Our bench press has a jack that pushes up against a short beam at the top, and that beam is your part. Measure from the line through its two M12 bolts, 156 mm apart. The jack's round saddle, 34 mm across, meets the underside midway between the bolts, 25 mm below the line, and pushes with up to 66 kN. A 40 mm ring round the saddle is fixed permanently to the same face.

At each bolt one strap lies on the front face and one on the rear, leaning outward by 10° as they go down. They are bent to suit your thickness, up to 30 mm. An M6 bolt joins each pair 41 mm down the strap from the M12. Above the bolt line you have 35 mm. It will see damp and oil. Volume is 4,000 a year.

This is a beam bent by a central push, so a plate on edge uses its metal best. I laser-cut it from 20 mm S355, which also welds well to the ring.

The saddle's height sets 25 mm below the bolt line, and I make it the same above, so the plate is 50 mm deep. Taking the push as a point, the bending stress is 33.1 kN x 78 mm / 8,333 mm³ = 310 MPa, under the 345 MPa yield of this plate. At 16 mm thick it would be 387 MPa and bend for good.

The ends are rounded about the bolts at 25 mm radius. That leaves 18.5 mm of metal round each hole and keeps clear of the M6 bolts below. The 13 mm holes are narrower than the plate is thick, so they are drilled after cutting. It is powder coated once the ring is on.

The model, in CadQuery:

```python
"""Header."""

import cadquery as cq

METRIC = {6: (6.6, 10, 4, 5.2, 6.4, 12, 1.6), 10: (11, 16, 6.4, 8.4, 10.5, 20, 2), 12: (13, 18, 7.5, 10.8, 13, 24, 2.5)}
clear = {size: row[0] for size, row in METRIC.items()}
header_x = 78
header_h = 50
header_t = 20

header = (
    cq.Workplane("XY")
    .slot2D(2 * header_x + header_h, header_h)
    .extrude(header_t)
    .pushPoints([(-header_x, 0), (header_x, 0)])
    .circle(clear[12] / 2)
    .cutThruAll()
)

result = header
```
